- Right wall of a low towing vehicle's welded frame; it ties nose, cross walls and tail together and carries the lids.
- Datum: nose face y = 0, floor z = 0, vehicle centre x = 0.
- Cross walls end at x = 187, at y = 377, 760 and 1,044. Tail plate's front face: y = 1,397.
- Nose sheets, 2 thick, wrap the front edge. Their outside runs (y, z): 125, 297.5; 125, 251; 0, 242; 0, 153; 75, 153; 75, 70; 0, 70; 0, 18.
- Lids lie at z = 297.5, with nine M4 screws at x = 176; y = 145, 330, 510, 690, 800, 1,035, 1,085, 1,230 and 1,375.
- Guide rollers: M6 at x = 166, y = 190 and 730; side push up to 500 N.
- Batteries reaching x = 144 lift out upwards.
- A 150 wheel, centred at y = 570, comes out sideways with its top at z = 167. A cover takes M4 screws 296 x 134 apart about z = 119.
- A 6 mm hexagon key enters at y = 508, z = 240.
- Stay within x = 195 and, behind the nose, above z = 30.
- 200 a year, indoors.

One folded sheet can be wall and lid seat together, so I use 3 mm S235, laser-cut with one bend. At 200 a year that needs no tooling, and it welds to the cross walls.

The top flange is 22 mm wide. That takes the lid nuts and leaves 24 mm beside the batteries. The roller screws lie 24 mm in from the outer face, off that flange, so it widens to 35 mm around them.

The front edge follows the nose sheets, set back by their 2 mm. Behind the nose the lower edge runs at z = 38.

The wheel opening is 270 mm long and reaches z = 178, which clears the raised wheel by 11 mm. Its upper corners have 20 mm radii. The cover's screws sit outside it.

Lids, rollers and cover all screw into clinch nuts, because 3 mm holds too little thread. An 11 mm hole admits the key. Edges that a hand meets are broken by 0.3 mm.

The model, in build123d:

```python
"""Right side."""

import math
from functools import cache
from build123d import *

UP = (0, 0, 1)
RIGHT = (1, 0, 0)
AFT = (0, 1, 0)
SIDES = (1, -1)


def at(x, y, z, way=UP):
    """A place whose z points along way."""
    return Location(Plane((x, y, z), x_dir=AFT if way[0] else RIGHT, z_dir=way))


def corners(w, h, x=0, y=0):
    return [(x + i * w / 2, y + j * h / 2) for i in SIDES for j in SIDES]


def on(spots, z=0, way=UP):
    return [at(x, y, z, way) for x, y in spots]


CLINCH_HOLE = {3: 4.2, 4: 5.4, 5: 6.4, 6: 8.7}
EDGE_BREAK = 0.3  # on the cut edges of large sheets that a hand meets
WIDTH, HEIGHT, SKIRT = 380, 300, 38
LENGTH = 1400
SKIN, WALL, LID = 2, 3, 2.5
TOP = HEIGHT - LID
FLANGE, EAR, EAR_LENGTH = 22, 35, 30  # top flange of a side, wider under the guide rollers
TOE, TOE_LENGTH, STEP_Z, CHIN_Z, BROW_Z, RECESS, LEDGE, LEDGE_SLOPE = 18, 45, 70, 153, 242, 75, 125, 4
NOSE = [(LEDGE, TOP), (LEDGE, BROW_Z + LEDGE * math.tan(math.radians(LEDGE_SLOPE))), (0, BROW_Z), (0, CHIN_Z),
        (RECESS, CHIN_Z), (RECESS, STEP_Z), (0, STEP_Z), (0, TOE)]
TAIL_Y = LENGTH - WALL
ARCH, HATCH, HATCH_SCREWS = (270, 140), (320, 162), (296, 134)  # through the covered arches tyres are changed and chains tensioned
LID_SCREW_X = 176
LID_SCREW_Y = (145, 330, 510, 690, 800, 1035, 1085, 1230, 1375)
ROLLER_X = 166
ROLLER_Y = (190, 730)  # one pair or the other is always on the straight of the trolley's rails
DRIVE_Y = 570
ACTUATOR_Y = 470
HAND_DRIVE_Y = ACTUATOR_Y + 38
HAND_DRIVE_Z = 240
HAND_DRIVE_HOLE = 11


def holes(places, d, depth=None):
    with Locations(*places):
        Hole(d / 2, depth)


def rounded(points, radii):
    """A polygon with a radius at each corner; 0 leaves it sharp."""
    with BuildSketch() as sketch:
        Polygon(*points, align=None)
        for point, radius in zip(points, radii):
            if radius:
                fillet(sketch.vertices().sort_by_distance(point)[0], radius)
    return sketch.sketch


def inset(points, t):
    """The line that runs t to the left of points, and the turn at each point (positive to the left)."""
    ways = [math.atan2(b[1] - a[1], b[0] - a[0]) for a, b in zip(points, points[1:])]
    turns = [0, *((b - a + math.pi) % math.tau - math.pi for a, b in zip(ways, ways[1:])), 0]
    return [(x - t * math.sin(way + turn / 2) / math.cos(turn / 2), y + t * math.cos(way + turn / 2) / math.cos(turn / 2))
            for (x, y), way, turn in zip(points, [ways[0], *ways], turns)], turns


def folded(points, t):
    """The section of a folded sheet that lies to the left of points; the inside radius is its thickness."""
    other, turns = inset(points, t)
    near = [0 if not turn else 2 * t if turn > 0 else t for turn in turns]
    return rounded([*points, *other[::-1]], [*near, *(r and 3 * t - r for r in near[::-1])])


def break_edges(t, size):
    """Chamfers both sides of the cuts through a sheet; a size of 0 leaves it as the laser cuts it."""
    across = lambda line: abs(line.length - t) < 0.001
    if size:
        chamfer([line for cut in faces() if any(map(across, cut.edges())) for line in cut.edges() if not across(line)], size)


HATCH_Z = SKIRT + HATCH[1] / 2


def side_wall(edge):
    """The right wall, from its outer face: the nose's outline, the wheel arch, and a top flange for the lids."""
    nose, _ = inset(NOSE, SKIN)
    arch = [(DRIVE_Y + s * ARCH[0] / 2, SKIRT + high) for s, high in ((-1, 0), (-1, ARCH[1]), (1, ARCH[1]), (1, 0))]
    outline = rounded([*nose, (TOE_LENGTH, TOE), (RECESS, SKIRT), *arch, (TAIL_Y, SKIRT), (TAIL_Y, TOP)],
                      [0, 2 * SKIN, SKIN, SKIN, 0, 2 * SKIN, SKIN, 0, 10, 10, 3, 20, 20, 3])
    ears = [(-x, y + way * (EAR_LENGTH / 2 + EAR - x)) for y in ROLLER_Y for x, way in ((FLANGE, -1), (EAR, -1), (EAR, 1), (FLANGE, 1))]
    with BuildPart() as part:
        extrude(Plane.XZ * folded([(0, TOE), (0, TOP), (-EAR - 1, TOP)], WALL), amount=TAIL_Y, dir=AFT)
        extrude(Plane.YZ * outline, amount=2 * EAR, both=True, mode=Mode.INTERSECT)
        extrude(rounded([(1, 0), (-FLANGE, 0), *ears, (-FLANGE, TAIL_Y), (1, TAIL_Y)], [0, 0, *[5] * len(ears)]), amount=HEIGHT, dir=UP, mode=Mode.INTERSECT)
        break_edges(WALL, edge)
        holes(on([(LID_SCREW_X - WIDTH / 2, y) for y in LID_SCREW_Y], TOP), CLINCH_HOLE[4], 2 * WALL)
        holes(on([(ROLLER_X - WIDTH / 2, y) for y in ROLLER_Y], TOP), CLINCH_HOLE[6], 2 * WALL)
        holes([at(0, y, z, RIGHT) for y, z in corners(*HATCH_SCREWS, DRIVE_Y, HATCH_Z)], CLINCH_HOLE[4], 2 * WALL)
    return part.part


@cache
def make_right_side(edge=EDGE_BREAK):
    with BuildPart() as part:
        add(side_wall(edge))
        holes([at(0, HAND_DRIVE_Y, HAND_DRIVE_Z, RIGHT)], HAND_DRIVE_HOLE, 2 * WALL)
    return part.part


result = make_right_side()
```
